From a robot's elbow to its wrist, this link carries a 12 kg load whose centre lies 226 mm ahead of the wrist centre; the shoulder has to lift it, and 400 a year are built. With the wrist centre as origin and x forward, it bolts at x = −437 to a reducer's output by twelve M4 on a 102 mm circle, centred in a 62 mm recess 2 mm deep. A wrist 75 mm wide swings 120° each way about y, its tail sweeping 76 mm; its reducer sits on the right at y = −53, with a 63 mm pilot and eight M4 on a 71 mm circle, and a pivot of 53 mm, with a 76 mm flange, on the left. The wrist's motor, 40 mm square and 112 long, lies across at x = −181 and drives by a belt outside the right cheek, and four 5 mm cables come through the middle from the rear.

The wrist has to be held on both sides, so the front is a fork: two cheeks 80 mm apart and 16 mm thick. The throat reaches back to x = −90, which clears the wrist's 76 mm sweep. Behind it is a bay open to both sides, where the motor slides in.

A tube of 60 mm outside and 44 inside joins the fork to the rear flange and lets the cables through. At its root the load alone makes 12 × 9.81 × 0.643 = 76 N m, or 5 MPa, so strength isn't the question, but stiffness is. Four ribs 14 mm thick, as high as the fork, make the neck about three times as stiff against sagging.

Sand-cast A356 keeps it light, and the hollow shapes come from cores. The spigot is 1.5 mm high in the 2 mm recess, so only the flange bears.

The part in CadQuery (millimetres):

```python
"""Forearm."""

import math
import cadquery as cq

DRAFT = 1.2  # degrees, on the walls of sand castings
STOCK, LEAD, FIT = 3, 0.5, 0.04  # machining stock; lead-in chamfer; play of a pilot
PITCH = {3: 0.5, 4: 0.7}
MARK_D, MARK_L = 3, 10  # the zero marks: a notch or hole on each side of a joint, which one pin lines up
J4_OUT_CIRCLE = 102
J4_BOLTS = 12
J4_OUT_PILOT = 62
J4_RECESS, NECK_SPIGOT = 2, 1.5  # the forearm's spigot stays clear of the floor of the unit's recess, so that its flange alone bears
SLEEVE_RIM = 50
SLEEVE_RIM_T = 3
SLEEVE_PLAY = 0.2
NECK_BACK, NECK_FLANGE_D, NECK_FLANGE_T, NECK_D, NECK_BORE, RIB_T = -437, 124, 14, 60, 44, 14
FORK_R, FORK_L, FORK_W, FORK_WALL, FORK_RIM = 52.5, 272, 112, 7, 42
THROAT_X, THROAT_W, NAME_PAD, NOSE_TAB = -90, 80, (-178, 46, 100, 2), (62, 16)
COVER_SCREW_R, COVER_SCREW_ANGLE = 46.5, 35
J5_SEAT = -53
J5_PILOT = 63
J5_FLANGE_D = 79
J5_CIRCLE = 71
J5_BOLTS = 8
J5_MOTOR_X = -181
J5_PLATE = (64, 80, 4)
J5_SLOTS = (44, 68)
PIVOT_D = 53
PIVOT_FLANGE_D = 76
PIVOT_FLANGE_T = 4
PIVOT_CIRCLE = 64
J6_BLOCK_X = -88
J6_BLOCK_SCREWS = 40
LEAD_CLAMP_AT = (-47, 27)
LEAD_CLAMP_SPAN = 19


def polar(r, angle):
    return r * math.cos(math.radians(angle)), r * math.sin(math.radians(angle))


def side(y, x=0, z=0):
    """Looks to -y; its coordinates are x and z."""
    return cq.Workplane("XZ", origin=(x, y, z))


def front(x, y=0, z=0):
    """Looks to +x; its coordinates are y and z."""
    return cq.Workplane("YZ", origin=(x, y, z))


def tapped(m, thread):
    """The drilled depth of a tapped hole."""
    return thread + 2 * PITCH[m]


def bay(r, width):
    """The motor bay: a slot that stops short of the throat."""
    bay_front = THROAT_X - FORK_WALL - 1
    return (
        side(0)
        .moveTo(bay_front, -r)
        .lineTo(-FORK_L, -r)
        .threePointArc((-FORK_L - r, 0), (-FORK_L, r))
        .lineTo(bay_front, r)
        .close()
        .extrude(width / 2, both=True)
    )


COVER_SCREWS = [(x + way * u, sign * v) for x, way in ((0, 1), (-FORK_L, -1)) for u, v in [polar(COVER_SCREW_R, COVER_SCREW_ANGLE)] for sign in (-1, 1)]
J6_BLOCK_HOLES = [(J6_BLOCK_X, way * J6_BLOCK_SCREWS / 2) for way in (-1, 1)]
LEAD_CLAMP_HOLES = [(LEAD_CLAMP_AT[0], LEAD_CLAMP_AT[1] + way * LEAD_CLAMP_SPAN / 2) for way in (-1, 1)]

half, flange_x, rear = FORK_W / 2, NECK_BACK + NECK_FLANGE_T, -FORK_L - FORK_R

body = (
    side(0)
    .center(-FORK_L / 2, 0)
    .slot2D(FORK_L + 2 * FORK_R, 2 * FORK_R)
    .extrude(half, both=True, taper=DRAFT)
)

# flange and ribbed neck
r, spigot_r, spigot_x = NECK_FLANGE_D / 2, (J4_OUT_PILOT - FIT) / 2, NECK_BACK - NECK_SPIGOT
neck = (
    cq.Workplane("XY")
    .polyline([
        (spigot_x, 0), (spigot_x, spigot_r), (NECK_BACK, spigot_r), (NECK_BACK, r),
        (flange_x - 2, r), (flange_x, r - 2), (flange_x + 2, NECK_D / 2 + 4),
        (flange_x + 6, NECK_D / 2), (rear + 20, NECK_D / 2), (rear + 20, 0),
    ])
    .close()
    .revolve(360, (0, 0, 0), (1, 0, 0))
)
body = (
    body.union(neck)
    .edges(cq.selectors.BoxSelector((rear - 1, -31, -31), (rear + 11, 31, 31), boundingbox=True))
    .fillet(6)
)

tip, root, reach = RIB_T / 2 - 0.7, RIB_T / 2 + 0.7, FORK_R - 0.6
ribs = (
    front(flange_x - 3)
    .polyline([(-reach, -tip), (0, -root), (reach, -tip), (reach, tip), (0, root), (-reach, tip)])
    .close()
    .extrude(rear - flange_x + 12)
    .edges("|X and (<Y or >Y)")
    .fillet(3)
)
body = (
    body.union(ribs)
    .edges("|X")
    .filter(lambda e: 28 < abs(e.Center().y) < 30)
    .fillet(4)
)

flare = [(flange_x - 3, RIB_T / 2), (-FORK_L - 34, RIB_T / 2), (-FORK_L - 14, RIB_T / 2 + 5), (-FORK_L - 4, RIB_T / 2 + 14)]
upright = (
    cq.Workplane("XY", origin=(0, 0, -FORK_R + 1))
    .polyline([*flare, *((x, -y) for x, y in flare[::-1])])
    .close()
    .extrude(2 * FORK_R - 2)
)
body = (
    body.union(upright)
    .edges("|X")
    .filter(lambda e: abs(abs(e.Center().y) - RIB_T / 2) < 0.1 and abs(e.Center().z) < NECK_D / 2)
    .fillet(4)
)

# flat pad on top, and the zero tab on the right cheek
x, length, width, height = NAME_PAD
pad = (
    side(0)
    .center(x, FORK_R + height - 4.5)
    .rect(length, 10)
    .extrude(width / 2, both=True, taper=DRAFT)
)
body = (
    body.union(pad)
    .edges(cq.selectors.BoxSelector(
        (x - length / 2 - 1, -width / 2 - 1, FORK_R - 2),
        (x + length / 2 + 1, width / 2 + 1, FORK_R + 0.5),
        boundingbox=True,
    ))
    .fillet(2)
)

tab_outline = (
    cq.Sketch()
    .polygon([
        (FORK_R - 8, -NOSE_TAB[1]), (NOSE_TAB[0], -4), (NOSE_TAB[0], 4),
        (FORK_R - 8, NOSE_TAB[1]), (FORK_R - 8, -NOSE_TAB[1]),
    ])
    .vertices()
    .fillet(2)
)
tab = (
    side(-THROAT_W / 2 + 2)
    .placeSketch(tab_outline)
    .extrude(half + STOCK - THROAT_W / 2 - 2, taper=DRAFT)
)
body = body.union(tab)

# The throat, the motor bay and the bore of the neck.
mouth = [(0, FORK_R - 7), (1.2, FORK_R - 3.5), (4, FORK_R - 0.7), (6, FORK_R + 1), (6, FORK_R + 8)]
mouths = [(grow, -z) for grow, z in mouth[::-1]] + mouth
throat = (
    cq.Workplane("XY")
    .placeSketch(*[
        cq.Sketch()
        .rect(170 + grow, THROAT_W + 2 * grow)
        .vertices()
        .fillet(10 + grow)
        .moved(cq.Location(cq.Vector(THROAT_X + 85 - grow / 2, 0, z)))
        for grow, z in mouths
    ])
    .loft(ruled=True)
)
# rails for the J5 motor plate
rails = (
    side(-FORK_W / 2 + 20)
    .pushPoints([(J5_MOTOR_X, -40), (J5_MOTOR_X, 40)])
    .rect(J5_PLATE[0], 24)
    .extrude(20 + STOCK)
    .edges("|Y")
    .fillet(4)
)
motor_bay = bay(FORK_RIM, FORK_W + 30).union(bay(FORK_R - FORK_WALL - 0.5, FORK_W - 30)).cut(rails)
neck_bore = front(NECK_BACK - 30).circle(NECK_BORE / 2).extrude(-FORK_L - NECK_BACK + 10)
body = body.cut(throat).cut(motor_bay).cut(neck_bore)

# right cheek: J5 flange seat, pilot and screws
wall = -J5_SEAT - THROAT_W / 2
j5_pilot = (
    cq.Workplane("XY")
    .polyline([
        (0, J5_SEAT), (J5_PILOT / 2 + LEAD, J5_SEAT), (J5_PILOT / 2, J5_SEAT + LEAD),
        (J5_PILOT / 2, J5_SEAT + wall + 1), (0, J5_SEAT + wall + 1),
    ])
    .close()
    .revolve(360, (0, 0, 0), (0, 1, 0))
)
body = (
    body
    .cut(side(-half).circle(J5_FLANGE_D / 2 + 1).extrude(-(half + J5_SEAT)))
    .cut(j5_pilot)
    .cut(side(J5_SEAT).polarArray(J5_CIRCLE / 2, 22.5, 360, J5_BOLTS).circle(2).extrude(-wall))
)

# motor plate seat and screws, cover screws, zero mark
plate_y = -half + J5_PLATE[2]
plate_seat = (
    side(plate_y, J5_MOTOR_X)
    .rect(J5_PLATE[0] + 10, J5_PLATE[1] + 2)
    .extrude(J5_PLATE[2] + 1)
    .edges("|Y")
    .fillet(7)
)
body = (
    body
    .cut(plate_seat)
    .cut(side(plate_y, J5_MOTOR_X).rarray(*J5_SLOTS, 2, 2).circle(2).extrude(-tapped(4, 10)))
    .cut(side(-half).pushPoints(COVER_SCREWS).circle(1.5).extrude(-tapped(3, 7)))
    .cut(side(-half, NOSE_TAB[0]).circle(MARK_D / 2).extrude(-((FORK_W - THROAT_W) / 2 + 3)))
)

# left cheek: pivot flange seat, bore and screws
pivot_y = half - PIVOT_FLANGE_T
pivot_bore = (
    cq.Workplane("XY")
    .polyline([
        (0, pivot_y), (PIVOT_D / 2 + LEAD, pivot_y), (PIVOT_D / 2, pivot_y - LEAD),
        (PIVOT_D / 2, THROAT_W / 2 - 1), (0, THROAT_W / 2 - 1),
    ])
    .close()
    .revolve(360, (0, 0, 0), (0, 1, 0))
)
body = (
    body
    .cut(side(half).circle((PIVOT_FLANGE_D + 1) / 2).extrude(PIVOT_FLANGE_T))
    .cut(pivot_bore)
    .cut(side(pivot_y).polarArray(PIVOT_CIRCLE / 2, 45, 360, 4).circle(2).extrude(pivot_y - THROAT_W / 2))
)

# cover screws, plug block and lead clamp screws
body = body.cut(
    side(half)
    .pushPoints([*COVER_SCREWS, *J6_BLOCK_HOLES, *LEAD_CLAMP_HOLES])
    .circle(1.5)
    .extrude(tapped(3, 7))
)

# back: sleeve seat, J4 screws, zero mark
sleeve_depth = SLEEVE_RIM_T + SLEEVE_PLAY - (J4_RECESS - NECK_SPIGOT)
sleeve_seat = (
    cq.Workplane("XY")
    .polyline([
        (spigot_x, 0), (spigot_x, SLEEVE_RIM / 2 + LEAD), (spigot_x + LEAD, SLEEVE_RIM / 2),
        (spigot_x + sleeve_depth, SLEEVE_RIM / 2), (spigot_x + sleeve_depth, 0),
    ])
    .close()
    .revolve(360, (0, 0, 0), (1, 0, 0))
)
body = (
    body
    .cut(sleeve_seat)
    .cut(front(NECK_BACK).polarArray(J4_OUT_CIRCLE / 2, 15, 360, J4_BOLTS).circle(2).extrude(tapped(4, 8.5)))
    .cut(front(NECK_BACK, 0, NECK_FLANGE_D / 2).circle(MARK_D / 2).extrude(MARK_L))
)

result = body
```
